Two of the arms on a glass lifter's frame carry a suction pad and also a vacuum reserve. One points up to the right with its reserve above, the other down to the right with its reserve below; one part should serve for both.

Distances run along the arm from the hub's axis.
- Front disc, 290 mm across, and rear ring, 280 mm outside and 170 mm inside, are welded to opposite faces, 50 mm apart.
- The pad's stem slides square to those faces at 347 mm, in a bush of 24 mm outside diameter.
- The reserve's flat foot lies against one side face. Its two M8 studs, at 225 and 315 mm, have 9 mm weld collars at their roots. Lock nuts (13 mm across flats) and 16 mm washers hold them from within the arm.

With half the pads working, this pad carries 1.93 kN, square to the pane or along it. Annual quantity: 400.

The load can come from either direction and the nuts must sit inside, so I use square tube: 50 x 50 x 4 mm S355, sawn from 90 to 513 mm and drilled. At the front disc's edge the pad bends it with 1.93 kN x 202 mm = 390 N m, about 40 MPa.

The 24 mm bush seat goes through both walls, which hold the bush at two places 46 mm apart, so the stem is guided over a long span. It is reamed after welding.

The studs pass through 11 mm holes that clear their collars and weld. Opposite each is a 22 mm hole, large enough for the 16 mm washer, the nut and a socket. All these holes lie on the side walls' centrelines, so the arm can be turned over: the same piece serves above and below. The arm is zinc plated after welding.

CAD program (CadQuery, mm):

```python
"""Tank arm. The reserve's studs come through the +Y wall; a socket reaches their nuts through the other."""

import cadquery as cq

STUD_HOLE = {5: 7.5, 8: 11}
BUSH_D = 24
ARM = 50
ARM_WALL = 4
ARM_CORNER = 6
ARM_ROOT = 90
SHORT_ARM_END = 513
INNER_PAD_R = 347
TANK_STUDS = (225, 315)
TANK_STUD = 8
SOCKET_HOLE = 22


def box_section(w, h, wall, corner):
    return (
        cq.Sketch()
        .rect(w, h)
        .vertices()
        .fillet(corner)
        .reset()
        .face(cq.Sketch().rect(w - 2 * wall, h - 2 * wall).vertices().fillet(corner - wall), mode="s")
    )


def arm_tube(end, pad):
    """Along X from the hub's middle, with the seat of a pad's bush along Z."""
    tube = (
        cq.Workplane("YZ")
        .workplane(offset=ARM_ROOT)
        .placeSketch(box_section(ARM, ARM, ARM_WALL, ARM_CORNER))
        .extrude(end - ARM_ROOT)
    )
    seat = cq.Workplane("XY").center(pad, 0).circle(BUSH_D / 2).extrude(ARM, both=True)
    return tube.cut(seat)


studs = [(x, 0) for x in TANK_STUDS]

# The XZ plane faces -Y
stud_holes = cq.Workplane("XZ").pushPoints(studs).circle(STUD_HOLE[TANK_STUD] / 2).extrude(-ARM)
socket_holes = cq.Workplane("XZ").pushPoints(studs).circle(SOCKET_HOLE / 2).extrude(ARM)

result = arm_tube(SHORT_ARM_END, INNER_PAD_R).cut(stud_holes).cut(socket_holes)
```
